Our RF matching box, up to 20 kg, hangs from one side wall, which is this part. The case is 480 mm long (y, from the connector end), 500 high (z) and 175 wide.

A sleeve on the wall's outside slides on to the chamber's tube, axis at y = 182, z = 450. Its 124 mm flange has seven M5 screws on a 112 mm circle, 45 degrees apart, none at the top. An insulating bush, 59.6 mm across, passes through the wall round an 11.8 mm rod at 4 kV peak. The sleeve returns 40 A.

A chamber bracket takes two M3 screws at z = 180, y = 106 and 134.

Inside, M4 threads meet the wall:
- ends: y = 9 and 471, z = 30, 140, 250, 360, 470
- floor, shelf, top: z = 9, 162, 491, y = 75, 185, 295, 405
- inner wall: y = 424, z = 140 to 470 by 110
- posts: (133, 344), (186, 360).

At (185, 491), under the sleeve, the top's screw comes from inside. Make 300 a year.

Until the bracket is screwed up, the sleeve alone carries the box. With the weight at the case's middle, 87.5 mm inside the wall's face, the flange joint takes 196 × 0.0875 = 17 N m. Even if the two upper screws took it all, levering about the flange's lower edge some 100 mm away, each would pull only about 85 N. The case's middle also lies 58 mm beyond the tube's axis, so the weight turns the box on the round tube with 196 × 0.058 = 11 N m, against friction alone. Someone must hold the box level until both bracket screws are in.

The plate is 5 mm thick, which gives the M5 screws a full diameter of thread. They and the bracket's M3 screws are tapped straight into it, so no nuts are needed behind the sleeve. It is a flat laser-cut sheet of aluminium 5052-H32. A conductive conversion coat lets the 40 A pass from the sleeve into the case.

The 60 mm port takes the bush and keeps the metal 24 mm from the rod. All 27 M4 screws from outside are countersunk, so the face stays flush. The top's screw at y = 185 gets a tapped hole instead, since the sleeve covers the outside there.

CAD program (build123d, mm):

```python
"""Output plate. Its origin is the middle of the outer face: x runs towards the connector end, y up, z outwards.
So the brief's y is 240 - x, and its z is 250 + y."""

from build123d import *

EAST = (1, 0, 0)
WEST = (-1, 0, 0)
UP = (0, 0, 1)
DOWN = (0, 0, -1)
W, L, H = 175, 480, 500
T = 2
PLATE_T = 5
INSIDE = W - T - PLATE_T
MID = PLATE_T + INSIDE / 2
EDGE = 9
ROW_Y, ROW_Z = (75, 185, 295, 405), (30, 140, 250, 360, 470)
END_SCREW_X = (MID - 51, MID + 51)
SHELF_Z = 171
WALL_Y = 415
SINK = {3: 6.3, 4: 8.4}
SINK_HOLE = {3: 3.5, 4: 5.6}
OUT_Y, OUT_Z = 182, 450
SLEEVE_FLANGE_T = 6
SLEEVE_PCD = 112
PORT_D = 60
RIB_Y = 266


def sites(way, points):
    """Places whose z axis points the given way."""
    return [Plane(p, (0, way[0], 0) if way[0] else EAST, way).location for p in points]


def site(way, *point):
    return sites(way, [point])[0]


def grid(places, dx, dy, nx=2, ny=2):
    return [p * q for p in places for q in GridLocations(dx, dy, nx, ny).local_locations]


def pair(places, dx):
    return grid(places, dx, 0, 2, 1)


def lift(places, by):
    return [p * Pos(0, 0, by) for p in places]


PLATE = site(WEST, 0, L / 2, H / 2)
OUTPUT = site(WEST, 0, OUT_Y, OUT_Z)
POST_SCREWS, PLATE_FIXINGS = sites(WEST, [(0, 133, 344), (0, 186, 360)]), pair([site(WEST, 0, 120, 180)], 28)
SEAMS = {"front": [(EDGE, z) for z in ROW_Z], "rear": [(L - EDGE, z) for z in ROW_Z],
         "top": [(y, H - EDGE) for y in ROW_Y], "bottom": [(y, EDGE) for y in ROW_Y],
         "shelf": [(y, SHELF_Z - EDGE) for y in ROW_Y], "wall": [(WALL_Y + EDGE, z) for z in ROW_Z[1:]]}
LID_TO = {k: sites(EAST, [(W, *p) for p in row]) for k, row in SEAMS.items()}
LID_TO["striker"] = grid([site(EAST, W, 99, 106)], 46, 60)
LID_TO["rib"] = sites(EAST, [(W, RIB_Y + EDGE, z) for z in ROW_Z[2:4]])
PLATE_TO = {k: sites(WEST, [(0, *p) for p in row if p != (ROW_Y[1], H - EDGE)]) for k, row in SEAMS.items()}
TOP_LOCK = [site(EAST, PLATE_T + T, ROW_Y[1], H - EDGE)]  # driven from inside, so the top comes off only after the interlocked lid
TOP_TO = {k: sites(UP, [(x, SEAMS[k][0][0], H) for x in END_SCREW_X]) for k in ("front", "wall", "rear")}
BOTTOM_TO = {k: sites(DOWN, [(x, SEAMS[k][0][0], 0) for x in END_SCREW_X]) for k in ("front", "rear")}
LID_SCREWS, PLATE_SCREWS, TOP_SCREWS, BOTTOM_SCREWS = (sum(to.values(), []) for to in (LID_TO, PLATE_TO, TOP_TO, BOTTOM_TO))
SLEEVE_WASHERS = [OUTPUT * Rot(0, 0, 45 * k) * Pos(0, SLEEVE_PCD / 2, SLEEVE_FLANGE_T) for k in range(1, 8)]


def at(frame, places):
    """Places of the product, seen from the piece that stands at frame."""
    return Locations(*[frame.inverse() * p for p in places])


def drill(frame, places, d, reach=6):
    with at(frame, places):
        Hole(d / 2, reach)


def countersink(frame, places, size=4):
    with at(frame, places):
        CounterSinkHole(SINK_HOLE[size] / 2, SINK[size] / 2, PLATE_T + 1, 90)


def block(size, z0, z1, centre=(0, 0), r=0, mode=Mode.ADD):
    with BuildSketch(Plane((*centre, z0), EAST, UP)) as outline:
        RectangleRounded(*size, r) if r else Rectangle(*size)
    extrude(outline.sketch, z1 - z0, UP, mode=mode)


with BuildPart() as plate:
    block((L, H), -PLATE_T, 0, r=2)
    drill(PLATE, [OUTPUT], PORT_D)
    drill(PLATE, lift(SLEEVE_WASHERS, -SLEEVE_FLANGE_T), 5)
    drill(PLATE, lift(TOP_LOCK, -T), 4)
    drill(PLATE, PLATE_FIXINGS, 3)
    countersink(PLATE, PLATE_SCREWS + POST_SCREWS)

result = plate.part
```
